On a hand-pumped jack, the yoke hangs under the handle's socket, a 27 mm tube, and turns the handle's swing of 43° into the plunger's stroke. From the 8 mm pin through the 12 mm plunger, whose head ends 8 mm above it, a second 8 mm pin through a 12 mm wide link lies 22 mm to the rear, the tube's axis runs 28 mm above both, and the pump barrel's flat top must stop the yoke 10 mm below them when the handle is down. The plunger pushes up with as much as 7.3 kN, the oil reservoir stands 15 mm to one side of the plunger's axis, and 4,000 yokes a year go into damp garages.

Both pins need support on each side, so the yoke is a U: two ears joined by a web at the handle's end and open at the rear for the link. It is laser-cut from 2 mm S355 and folded with a 3 mm inside radius. The pin holes, 8.1 mm, are drilled after folding so that they line up.

The plunger's pin bears on both ears: 7,300 N / (2 x 2 x 8 mm) = 228 MPa. S235 would be at its limit.

The ears stand 12.6 mm apart, 0.3 mm clear of the link on each side, and the outside width of 16.6 mm leaves room for pin ends beside the reservoir. The web's inner face is 11 mm from the plunger's pin, so the head's corners, 10 mm from it, clear as the handle swings.

The lower edge lies 10 mm below the pins and lands on the barrel. The ears' inner edges touch the tube, and the gap left outside them takes the weld. Paint follows.

The model, in FreeCAD:

```python
"""Socket yoke. Folded round the plunger's head and welded under the socket; the origin is the plunger's pin."""

import FreeCAD as App
import Part
from FreeCAD import Vector
from math import sqrt

pivot_hole = 8.1
pivot_pitch = 22
fold_r = 3
fold_t = 2
socket_d = 27
socket_rise = 28
ear_gap, ear_r, ear_corner, yoke_bend = 12.6, 10, 7, -8
ear_w, yoke_rear = ear_gap + 2 * fold_t, pivot_pitch + ear_r
ear_top, web_top = socket_rise - sqrt(socket_d**2 - ear_gap**2) / 2, socket_rise - socket_d / 2


def cross_holes(d, *places):
    """Through holes square to the YZ plane, at (y, z) places."""
    return [Part.makeCylinder(d / 2, 200, Vector(-100, y, z), Vector(1, 0, 0)) for y, z in places]


def folded_block(width, length, height, y, z, r):
    """Block centred on x, with its two upright edges at the low y side rounded."""
    block = Part.makeBox(width, length, height, Vector(-width / 2, y, z))
    bends = [e for e in block.Edges
             if abs(e.CenterOfMass.y - y) < 1e-6 and abs(e.CenterOfMass.x) > 1e-6]
    return block.makeFillet(r, bends)


ear = Part.makeBox(ear_w, yoke_rear - yoke_bend, ear_r + ear_top, Vector(-ear_w / 2, yoke_bend, -ear_r))
corner = [e for e in ear.Edges
          if abs(e.CenterOfMass.y - yoke_rear) < 1e-6 and abs(e.CenterOfMass.z + ear_r) < 1e-6]
ear = ear.makeFillet(ear_corner, corner)

web_depth = fold_r + fold_t - yoke_bend
web = folded_block(ear_w, web_depth, ear_r + web_top, -web_depth, -ear_r, fold_r + fold_t)
gap = folded_block(ear_gap, 2 * yoke_rear, 2 * socket_rise, yoke_bend - fold_r, -socket_rise, fold_r)

yoke = ear.fuse(web).removeSplitter()
yoke = yoke.cut(gap)
for hole in cross_holes(pivot_hole, (0, 0), (pivot_pitch, 0)):
    yoke = yoke.cut(hole)

result = yoke.removeSplitter()
Part.show(result)
```
